This part closes the rear of a servomotor, carries the rear bearing and houses the encoder. Datum: the housing's rear face, with "in" towards the motor.

- Housing: 176 H7 counterbore, 10 mm deep; M6 threads at (±76, ±56) and (±56, ±76); a 3 mm dowel at (17, -90.5) standing 5 mm out.
- Bearing 80 mm outside, from 60 to 42 mm in. It must slide, pushed by a wave spring that needs 3 mm behind it. Radial load up to 0.6 kN.
- Rotor and stator are only 0.7 mm apart, so the bearing must be true to the counterbore.
- Encoder: 56 mm body from 30 mm in to the datum; its arm rests 33 mm in, on two M3 screws 64 mm apart. A 6 mm cable leaves upwards, 24 mm in.
- Live end winding reaches to 70 mm in.
- The shaft, 40 mm across, turns in the bearing and ends 37 mm in.
- A removable cover closes the encoder space.
- Hose water outside. Yearly need: 2,000.

The bearing sits deep inside the motor and the encoder right behind it, so one tube carries both. I cast the shield in A356 in a gravity die, which forms tube, web and ribs together, and machine only the fits, faces and holes.

The tube is 96 mm across at its inner end and reaches 65 mm in, 5 mm short of the winding. The bearing seat is 80.02 mm, loose enough to slide. A 6 mm floor separates spring and encoder. Behind it an 83 mm well opens to 87 mm. An 8 mm web and four 6 mm ribs tie the tube to the rim.

Spigot and bearing seat are turned in one chucking, so they share an axis. The spigot, 175.99 to 176.03 mm, has at most 0.05 mm of play. Its groove squeezes a 2 mm O-ring by 20%. A recess round the well's mouth takes the cover's O-ring, with four M4 threads outside it, so those screws need no seals.

CAD program (CadQuery, mm):

```python
"""Rear shield. z = 0 is the housing's rear face; z points away from the motor, y up.

Names that end in _X are distances behind the motor's mounting face, which lies 470 mm in.
"""

from math import cos, radians, sin, tan
import cadquery as cq

WIDTH = 190
HALF = WIDTH / 2
LEAD_IN = 0.5
FLANGE_T = 25
FLANGE_DRAFT = 1.5
TIE_U = 76
TIE_V = 56
TIE_CBORE = 12
TIE_POINTS = [(a * u, b * v) for u, v in ((TIE_U, TIE_V), (TIE_V, TIE_U)) for a in (1, -1) for b in (1, -1)]
DOWEL_AT = (17, -90.5)
DOWEL_SEAT = 7
DOWEL_SLIP = 3.2
SPIGOT_D = 175.99
SPIGOT_ID = 162
SPIGOT_L = 8
SPIGOT_GROOVE_D, SPIGOT_GROOVE_AT, SPIGOT_GROOVE_W = 172.8, 3, 2.5
CAST_DRAFT = 3
REAR_BEARING, REAR_BEARING_X = (40, 80, 18), 410
SPRING_X, SPRING_ROOM = REAR_BEARING_X + REAR_BEARING[2], 3
HOUSING_L = 445
REAR_X = FLANGE_T + HOUSING_L
SHIELD_T, SHIELD_EDGE_R, SHIELD_PAD_W, EAR_D, EAR_T = 16, 5, 56, 12, 6
SHIELD_WEB, TUBE_D, TUBE_L, TUBE_DRAFT, SHIELD_RIB, SHIELD_RIB_L = 8, 96, 65, 2, 6, 30
REAR_SEAT_D, WELL_X, WELL_D, WELL_MOUTH_D, WELL_HOLE = 80.02, 437, 83, 87, 46
ENCODER_CABLE_X = 446
ENCODER_CABLE_HOLE = 14
COVER_CIRCLE = 110
COVER_BOSS = 10
COVER_THREAD = 10
COVER_SEAL_D = 93
COVER_SEAL_DEPTH = 1.5
ARM_SPAN = 64
CLEARANCE = {2: 2.4, 3: 3.4, 4: 4.5, 5: 5.5, 6: 6.6}


def lean(height, angle):
    return height * tan(radians(angle))


def on_circle(diameter, count, start):
    angles = [radians(start + 360 * k / count) for k in range(count)]
    return [(diameter / 2 * cos(a), diameter / 2 * sin(a)) for a in angles]


COVER_POINTS = on_circle(COVER_CIRCLE, 4, 45)
ARM_POINTS = on_circle(ARM_SPAN, 2, 0)


def half_section(points):
    """A sketch to revolve about z, from (diameter, z) corners; a third number rounds the corner."""
    corners = [(p[0] / 2, p[1]) for p in points]
    section = cq.Sketch().polygon([*corners, corners[0]])
    for d, z, radius in (p for p in points if len(p) == 3):
        section = section.reset().vertices(cq.selectors.NearestToPointSelector((d / 2, z, 0))).fillet(radius)
    return cq.Workplane("XZ").placeSketch(section.reset())


def drilled(d, depth):
    """The room of a blind hole with its drill point, down from z = 0."""
    section = half_section([(0, 0), (d, 0), (d, -depth), (0, -depth - lean(d / 2, 31))])
    return section.revolve(360, (0, 0, 0), (0, 1, 0))


def spigot_profile(face, way):
    """A shield's spigot with its O-ring groove, from the joint face outward."""
    groove_end = SPIGOT_GROOVE_AT + SPIGOT_GROOVE_W
    steps = [(SPIGOT_D, 0), (SPIGOT_D, SPIGOT_GROOVE_AT), (SPIGOT_GROOVE_D, SPIGOT_GROOVE_AT), (SPIGOT_GROOVE_D, groove_end),
             (SPIGOT_D, groove_end), (SPIGOT_D, SPIGOT_L - LEAD_IN), (SPIGOT_D - 2 * LEAD_IN, SPIGOT_L)]
    return [(d, face + way * z) for d, z in steps]


WEB_Z, WELL_Z, SPRING_SEAT_Z = SHIELD_T - SHIELD_WEB, WELL_X - REAR_X, SPRING_X + SPRING_ROOM - REAR_X
SHIELD_RIM_D = WIDTH - 1
SHIELD_RECESS = [(SPIGOT_ID, -SPIGOT_L), (SPIGOT_ID - 2 * lean(SPIGOT_L + WEB_Z, CAST_DRAFT), WEB_Z, 3),
                 (TUBE_D + 2 * lean(TUBE_L + WEB_Z, TUBE_DRAFT), WEB_Z, 3), (TUBE_D, -TUBE_L)]
REAR_SEAT = [(REAR_SEAT_D + 2, -TUBE_L), (REAR_SEAT_D, 1 - TUBE_L), (REAR_SEAT_D, SPRING_SEAT_Z), (WELL_HOLE, SPRING_SEAT_Z), (WELL_HOLE, WELL_Z)]
WELL = [(WELL_D, WELL_Z), (WELL_MOUTH_D, SHIELD_T - 6), (WELL_MOUTH_D, SHIELD_T - COVER_SEAL_DEPTH),
        (COVER_SEAL_D, SHIELD_T - COVER_SEAL_DEPTH), (COVER_SEAL_D, SHIELD_T)]
SHIELD_RIM = [(SHIELD_RIM_D - 2 * lean(SHIELD_T, CAST_DRAFT), SHIELD_T, SHIELD_EDGE_R), (SHIELD_RIM_D, 0)]


def add_shield_features(body):
    """Pads and screw ears round the rim, ribs and cover bosses inside."""
    rib_slope = [(TUBE_D / 2 - 2, WEB_Z + 1), (TUBE_D / 2 - 2, -SHIELD_RIB_L), (SPIGOT_ID / 2 + 1, -2), (SPIGOT_ID / 2 + 1, WEB_Z + 1)]
    root = SHIELD_RIB / 2
    tip = root - lean(WEB_Z + 1 + SHIELD_RIB_L, TUBE_DRAFT)
    boss = cq.Solid.makeCone(
        COVER_BOSS / 2, COVER_BOSS / 2 + lean(COVER_THREAD + 1, CAST_DRAFT), COVER_THREAD + 1,
        pnt=cq.Vector(COVER_CIRCLE / 2, 0, WEB_Z - COVER_THREAD),
    )
    rib = (
        cq.Workplane("YZ")
        .polyline([(-root, WEB_Z + 1), (-tip, -SHIELD_RIB_L), (tip, -SHIELD_RIB_L), (root, WEB_Z + 1)])
        .close()
        .extrude(HALF)
        .intersect(cq.Workplane("XZ").polyline(rib_slope).close().extrude(SHIELD_RIB, both=True))
        .union(cq.Workplane(obj=boss))
    )
    pads = (
        cq.Workplane("XY")
        .polarArray(HALF - 5, 0, 360, 4)
        .rect(10, SHIELD_PAD_W)
        .extrude(SHIELD_T, taper=FLANGE_DRAFT)
    )
    ears = cq.Workplane("XY").pushPoints(TIE_POINTS).circle(EAR_D / 2).extrude(EAR_T, taper=CAST_DRAFT)
    body = body.union(pads).union(ears)
    for k in range(4):
        body = body.union(rib.rotate((0, 0, 0), (0, 0, 1), 45 + 90 * k))
    return body


shield = half_section(
    [*spigot_profile(0, -1), *SHIELD_RECESS, *REAR_SEAT, *WELL, *SHIELD_RIM]
).revolve(360, (0, 0, 0), (0, 1, 0))
shield = add_shield_features(shield)
shield = (
    shield.copyWorkplane(cq.Workplane("XY", origin=(0, 0, SHIELD_T)))
    .pushPoints(TIE_POINTS)
    .cboreHole(CLEARANCE[6], TIE_CBORE, SHIELD_T - EAR_T)
    .pushPoints(COVER_POINTS)
    .hole(4, COVER_THREAD)
    .pushPoints(ARM_POINTS)
    .hole(3)
)
dowel_hole = drilled(DOWEL_SLIP, DOWEL_SEAT).rotate((0, 0, 0), (1, 0, 0), 180).translate((*DOWEL_AT, 0))
cable_hole = (
    cq.Workplane("XZ", origin=(0, TUBE_D / 2, ENCODER_CABLE_X - REAR_X))
    .circle(ENCODER_CABLE_HOLE / 2)
    .extrude(12, both=True)
)

result = shield.cut(dowel_hole).cut(cable_hole)
```
